Behind this board's pink covering, the small drawer of a jewelry box is held together and pulled open. We need 50,000 a year.

- The drawer runs in an opening of 106.2 x 31.1 mm. It should have 0.3 to 0.5 mm of play a side and 0.5 to 0.7 mm in height. A covering adds 0.2 mm to every outer face.
- Two side boards and a bottom board, each 3 mm thick, are glued to its rear. The sides stand at the drawer's outer edges at full height; the bottom lies between them, flush with their lower edges.
- A knob sits in the middle of the front. Its M3 thread is 4.5 mm deep, and an M3 x 8 screw comes from inside.
- A child may tug at the knob with 20 N.
- Inside, felt covers the board, except for a 7 mm hole round the screw's head, which bears on the board itself.

From the opening I take off the play and the covering: a board of 105.0 x 30.1 mm becomes 105.4 x 30.5 when wrapped, with 0.4 mm free a side and 0.6 in height.

It is routed from 4 mm MDF. The screw sets this thickness as well: 8 mm less the board and 0.2 of covering leaves 3.8 mm in the knob's 4.5 mm thread, so it holds well and doesn't bottom. Its hole is 3.4 mm, in the middle.

A tug on the knob tries to pull the front off the sides. Butt joints would have only the boards' ends to hold them. I cut rebates 3 mm wide and 1.5 mm deep along both ends and the lower edge, so each neighbour is also glued on its flank. These flanks add (2 x 27.1 + 99) x 1.5 = 230 mm², and 20 N puts less than 0.1 MPa on them. All cuts lie on the rear face.

The model, in CadQuery:

```python
"""Drawer front."""

import cadquery as cq

WIDTH = 115
SKIN = 0.2
BOARD, THIN, REBATE = 4, 3, 1.5  # MDF
OUT = WIDTH / 2 - SKIN  # middle to the boards' outer faces
IN = OUT - BOARD
OPENING_H = 31.5
MOUTH_W, MOUTH_H = 2 * (IN - SKIN), OPENING_H - 2 * SKIN  # the opening, inside its paper
DRAWER_W = MOUTH_W - 0.8
DRAWER_H = MOUTH_H - 0.6

END_L, END_H = DRAWER_W - 2 * SKIN, DRAWER_H - 2 * SKIN

result = (
    cq.Workplane("XY")
    .box(END_L, END_H, BOARD, centered=(True, False, False))
    # rebates for the sides
    .faces(">Z")
    .workplane(origin=(0, 0, 0))
    .pushPoints([(s * (END_L - THIN) / 2, END_H / 2) for s in (-1, 1)])
    .rect(THIN, END_H)
    .cutBlind(-REBATE)
    # rebate for the bottom
    .faces(">Z")
    .workplane(origin=(0, 0, 0))
    .center(0, THIN / 2)
    .rect(END_L, THIN)
    .cutBlind(-REBATE)
    # hole in the middle
    .faces(">Z")
    .workplane(origin=(0, END_H / 2, 0))
    .hole(3.4)
)
```
